Please design the cap that closes an air cylinder's rear end and hinges it to a food machine. The machine's eye is 12 mm wide and up to 22 across, on a 10 mm pin. The pin runs in two plastic bushes, 10 x 12 x 6. At 10 bar it carries 804 N.

Measure from the shoulder on the barrel's end; everything must end within 55 mm behind it. Ahead, the barrel is 33.7 mm outside and has a 32 mm bore, a 33.16 mm mouth at 20° and, 7.5 mm in, an inward bead of 3.85 mm section radius with a 30 mm throat. A 29.5 x 1.5 O-ring seals it.

The piston stops 12 mm ahead of the shoulder. Its 16 mm sleeve then reaches 7 mm behind it and its 14 mm nut 12.5 mm. The sleeve passes a floating seal, 23 mm across and 4.4 long, with 0.6 mm float.

One G1/8 port, 14 mm hexagon. Daily foam; 3 mm inside corners where possible. 5,000 yearly.

Cap and fork are one piece of 316, turned from bar and then milled, so no thread or gap between them can hold foam.

The fork is a round boss of 28 mm with a 12.3 mm slot, 0.3 mm wider than the eye. The pin sits 37 mm behind the shoulder. The slot's floor clears the eye's middle by 4.5 mm. Corners of 5.5 mm would clear a full-size eye's edges by only 0.06 mm while the eye stands midway, and foul them by 0.09 mm once it lies against a prong, so they are 4 mm and end 0.5 mm short of the eye. The corners and a 3 mm radius at the boss's root rinse well; the port's spot face keeps a sharp corner. Both bush seats are reamed in line and open outward, with a countersink that leads the bushes in. They carry 804 / (10 × 12) = 6.7 MPa.

Inside, a 17 mm pocket ends 3.5 mm past the nut, and its drill point leaves 2.4 mm of steel before the slot. The O-ring groove lies between shoulder and bead, so wash water stops there.

CAD program (build123d, mm):

```python
"""Rear cap."""

import math
from build123d import *

BORE = 32
LEAD = 0.3
SEAL_RAMP = 20
CORD_ROOM = 1.2
CORD_GROOVE = 2.15
DRILL_POINT = 140
BARREL_D = 33.7
WALL = (BARREL_D - BORE) / 2
BEAD_AT = 7.5
BEAD_R = 3
BEAD_DEEP = 1
BEAD_CENTRE = BARREL_D / 2 - BEAD_DEEP + BEAD_R
BARREL_LEAD = 1.6  # the mouth is wider than the fitted piston seals and O-rings
CAP_D, CAP_TAPER = 36, 2.5  # a cone of that length runs down to the barrel
PORT_D = 9.73
PORT_AT, PORT_SINK = 10, 10.4
SPOT_D, SPOT_HIGH = 17.2, 16.2  # the wide spot face of ISO 1179-1, which clears a fitting's hexagon of 14
SPIGOT_D, SPIGOT_L, SPIGOT_LEAD = BORE - 0.05, 12, 1  # a cone at its root fills the barrel's lead-in
BARREL_ORING_AT = 2
POCKET_D, POCKET_DEEP = 17, 28  # takes the cushion sleeve and meets the port
MOUTH_D, SEAT_D = 21, 24  # mouth and groove of the cushion seal
MOUTH_L, SEAT_W = 1.5, 5  # their lengths
REAR_L, REAR_RIM = 20, 0.8
EYE_W, EYE_PLAY = 12, 0.3
FORK_D, FORK_L, FORK_GAP, FORK_EDGE = 28, 26, EYE_W + EYE_PLAY, 0.5
FORK_BLEND, SLOT_AT, SLOT_R = 3, 1.5, 4  # the slot's corners end short of a full-size eye
PIVOT_AT = 17
PIVOT_BUSH_D = 12
PIVOT_SINK = 15.2  # leads in all round on the curved prong
SEAT_AT = SPIGOT_L - MOUTH_L - SEAT_W
UPWARD = (Align.CENTER, Align.CENTER, Align.MIN)


def half_section(*corners):
    """Half of a round piece's section, from its corners as (diameter, z)."""
    with BuildSketch(Plane.XZ) as section:
        Polygon(*[(d / 2, z) for d, z in corners], align=None)
    return section.sketch


def circle_at(piece, d, z):
    """The round edge of that diameter at that height."""
    return [e for e in piece.edges().filter_by(GeomType.CIRCLE) if abs(2 * e.radius - d) < 1e-3 and abs(e.arc_center.Z - z) < 1e-3]


def taper(length, degrees):
    """What a cone of that half angle gains in diameter."""
    return 2 * length * math.tan(math.radians(degrees))


def point(d, angle=DRILL_POINT):
    """Length of a drill's point."""
    return d / taper(1, angle / 2)


def cap_blank(length):
    """The cap without its fork, from the shoulder at z = 0: the spigot toward +z, the body behind it toward -z."""
    root, far = BORE - 2 * CORD_ROOM, BARREL_ORING_AT + CORD_GROOVE
    floor = SPIGOT_L - POCKET_DEEP
    with BuildPart() as cap:
        # Body and spigot
        revolve(half_section(
            (0, -length), (CAP_D, -length), (CAP_D, -CAP_TAPER), (BARREL_D, 0), (SPIGOT_D + taper(BARREL_LEAD, SEAL_RAMP), 0),
            (SPIGOT_D, BARREL_LEAD), (SPIGOT_D, SPIGOT_L - SPIGOT_LEAD), (SPIGOT_D - taper(SPIGOT_LEAD, SEAL_RAMP), SPIGOT_L), (0, SPIGOT_L)))
        # Grooves for the barrel's bead and O-ring
        with Locations((0, 0, BEAD_AT)):
            Torus(BEAD_CENTRE, BEAD_R + WALL, mode=Mode.SUBTRACT)
        revolve(half_section((root, BARREL_ORING_AT), (CAP_D, BARREL_ORING_AT), (CAP_D, far), (root, far)), mode=Mode.SUBTRACT)
        # Cushion pocket with the groove of its seal
        revolve(half_section(
            (0, floor - point(POCKET_D)), (POCKET_D, floor), (POCKET_D, SEAT_AT), (SEAT_D, SEAT_AT), (SEAT_D, SEAT_AT + SEAT_W),
            (MOUTH_D, SEAT_AT + SEAT_W), (MOUTH_D, SPIGOT_L), (0, SPIGOT_L)), mode=Mode.SUBTRACT)
        chamfer(circle_at(cap, MOUTH_D, SPIGOT_L), LEAD)
        # Recessed port
        with Locations(Plane((0, SPOT_HIGH, -PORT_AT), z_dir=(0, 1, 0))):
            Cylinder(SPOT_D / 2, CAP_D / 2, align=UPWARD, mode=Mode.SUBTRACT)
            CounterSinkHole(PORT_D / 2, PORT_SINK / 2, SPOT_HIGH, 90)
    return cap.part


tip = -REAR_L - FORK_L
with BuildPart() as cap:
    add(cap_blank(REAR_L))
    # Round boss of the fork
    with Locations((0, 0, tip)):
        Cylinder(FORK_D / 2, FORK_L, align=UPWARD)
    fillet(circle_at(cap, FORK_D, -REAR_L), FORK_BLEND)
    fillet(circle_at(cap, CAP_D, -REAR_L), REAR_RIM)
    chamfer(circle_at(cap, FORK_D, tip), FORK_EDGE)
    # Slot, with a lead-in for the machine's eye
    with BuildSketch(Plane.XZ):
        with Locations((0, -REAR_L - SLOT_AT)):
            RectangleRounded(FORK_GAP, 2 * FORK_L, SLOT_R, align=(Align.CENTER, Align.MAX))
        with Locations((0, tip)):
            RegularPolygon(FORK_GAP / 2 + FORK_EDGE, 4)
    extrude(amount=CAP_D, both=True, mode=Mode.SUBTRACT)
    # Seats of the pivot bushes, which go in from outside
    pin = Pos(0, 0, -REAR_L - PIVOT_AT)
    with Locations(*[pin * Plane((side * FORK_D / 2, 0, 0), z_dir=(side, 0, 0)).location for side in (-1, 1)]):
        CounterSinkHole(PIVOT_BUSH_D / 2, PIVOT_SINK / 2, FORK_D / 2, 90)

result = cap.part
```
